A mecanum wheel, 75 mm in diameter, has ten free rollers held between two side pieces. Design one piece that serves on both sides of the wheel.

- Roller centres: 31 mm from the axle, 36° apart, halfway across the wheel's width. Their axes lie at 45° to the axle; seen from outside the wheel, each roller's outer end lies anticlockwise of its inner end.
- Width over both side pieces: 32 mm.
- An M2 screw runs through each roller and clamps a sleeve, 31.56 mm long, between the two sides.
- Hub: a 14.9 mm spigot centres each side piece. Three M2.5 screws on a 22 mm circle clamp it, one of them 18° from a roller.
- Only rollers may touch the floor.
- Loads: 22 N across one roller and 21 N along its axis.
- Four per robot, 8,000 a year, indoors.

A roller at 45° needs a seat square to its screw. Ten tabs bent inward by 45° from a flat disc give that without separate brackets, and turning the same piece over makes the other side.

At 8,000 a year, with ten tabs on each, stamping and bending pays for its tool. 5052-H32 takes a bend with an inner radius equal to its 1.52 mm thickness. A 2.2 mm slot at the root of each tab stops the bend from tearing into the disc.

Tabs are 7.9 mm wide at the bend and narrow to a 2.8 mm radius round a 2.1 mm screw hole. Measured along the tab, the hole is 5.7 mm from the start of the bend, so 21 N along the roller gives 21 x 5.7 / 3.04 = 39 MPa there.

The tips of the tabs reach 36 mm from the axle, 1.5 mm short of the floor. The centre hole is 15.1 mm, a close fit on the spigot, and the hub screws have 2.8 mm holes.

The part in build123d (millimetres):

```python
"""Wheel plate A."""

from math import cos, hypot, radians, sin, sqrt, tan
from build123d import *

M25_CLEAR = 2.8
ROLLERS = 10
ROLLER_PCR = 31
ROLLER_ANGLE = 45
WHEEL_W = 32
WHEEL_SHEET = 1.52
WHEEL_BEND_R = 1.52
TAB_OUT = 17.3  # roller centre to the outer face of its tab
TAB_TIP_R = 2.8
TAB_HOLE = 2.1
TOOTH_SLOT = (24.8, 5.7, 2.2)  # centre of the slot's end along and across the roller's radius, and its width
TOOTH_R = 1.5
HUB_PCR = 11
HUB_CLOCK = 18
HUB_HOLE = 15.1
TAB_SETBACK = (WHEEL_BEND_R + WHEEL_SHEET) * tan(radians(ROLLER_ANGLE / 2))
TAB_BEND_AT = TAB_OUT * sqrt(2) - WHEEL_W / 2 - TAB_SETBACK
TAB_HOLE_AT = WHEEL_W / sqrt(2) - TAB_OUT - TAB_SETBACK
TAB_INNER, TAB_OUTER = TOOTH_SLOT[0] + TOOTH_SLOT[2] / 2, ROLLER_PCR + TAB_TIP_R


def wheel_disc():
    """The flat of a side plate, as far as the bends of its ten teeth."""
    slot_u, slot_v, slot_w = TOOTH_SLOT
    pitch = 360 / ROLLERS
    corner_v = (TAB_OUTER - (slot_u - slot_w / 2) * cos(radians(pitch))) / sin(radians(pitch))
    with BuildSketch() as disc:
        with BuildLine():
            with BuildLine(mode=Mode.PRIVATE) as tooth:
                next_bend = Vector(TAB_OUTER, TAB_BEND_AT).rotate(Axis.Z, pitch)
                Polyline((TAB_OUTER, TAB_BEND_AT), (TAB_INNER, TAB_BEND_AT), (TAB_INNER, slot_v))
                ThreePointArc((TAB_INNER, slot_v), (slot_u, slot_v - slot_w / 2), (slot_u - slot_w / 2, slot_v))
                FilletPolyline((slot_u - slot_w / 2, slot_v), (slot_u - slot_w / 2, corner_v), next_bend, radius=TOOTH_R)
            for n in range(ROLLERS):
                add([edge.rotate(Axis.Z, n * pitch) for edge in tooth.edges()])
        make_face()
        Circle(HUB_HOLE / 2, mode=Mode.SUBTRACT)
        with PolarLocations(HUB_PCR, 3, HUB_CLOCK):
            Circle(M25_CLEAR / 2, mode=Mode.SUBTRACT)
    return disc.sketch


def wheel_tab():
    """One tab, from the end of its bend at y = 0."""
    with BuildSketch() as tab:
        with BuildLine():
            reach = hypot(ROLLER_PCR - TAB_INNER, TAB_HOLE_AT)
            to_root = Vector(TAB_INNER - ROLLER_PCR, -TAB_HOLE_AT) / reach
            touch = Vector(ROLLER_PCR, TAB_HOLE_AT) + to_root * (TAB_TIP_R**2 / reach) + to_root.rotate(Axis.Z, -90) * (TAB_TIP_R * sqrt(1 - (TAB_TIP_R / reach) ** 2))
            Polyline(touch, (TAB_INNER, 0), (TAB_OUTER, 0), (TAB_OUTER, TAB_HOLE_AT))
            ThreePointArc((TAB_OUTER, TAB_HOLE_AT), (ROLLER_PCR, TAB_HOLE_AT + TAB_TIP_R), touch)
        make_face()
        with Locations((ROLLER_PCR, TAB_HOLE_AT)):
            Circle(TAB_HOLE / 2, mode=Mode.SUBTRACT)
    return tab.sketch


bend_axis = Axis((0, TAB_BEND_AT, -WHEEL_BEND_R), (-1, 0, 0))
with BuildPart() as finger:
    with BuildSketch(Plane.XZ.offset(-TAB_BEND_AT)):
        with Locations((TAB_INNER, 0)):
            Rectangle(TAB_OUTER - TAB_INNER, WHEEL_SHEET, align=Align.MIN)
    revolve(axis=bend_axis, revolution_arc=ROLLER_ANGLE)
    slant = Plane(Pos(0, TAB_BEND_AT, -WHEEL_BEND_R) * Rot(-ROLLER_ANGLE, 0, 0) * Pos(0, 0, WHEEL_BEND_R))
    with BuildSketch(slant):
        add(wheel_tab())
    extrude(amount=WHEEL_SHEET, dir=slant.z_dir)
with BuildPart() as plate:
    extrude(wheel_disc(), WHEEL_SHEET, dir=(0, 0, 1))
    with PolarLocations(0, ROLLERS):
        add(finger.part)

result = plate.part
```
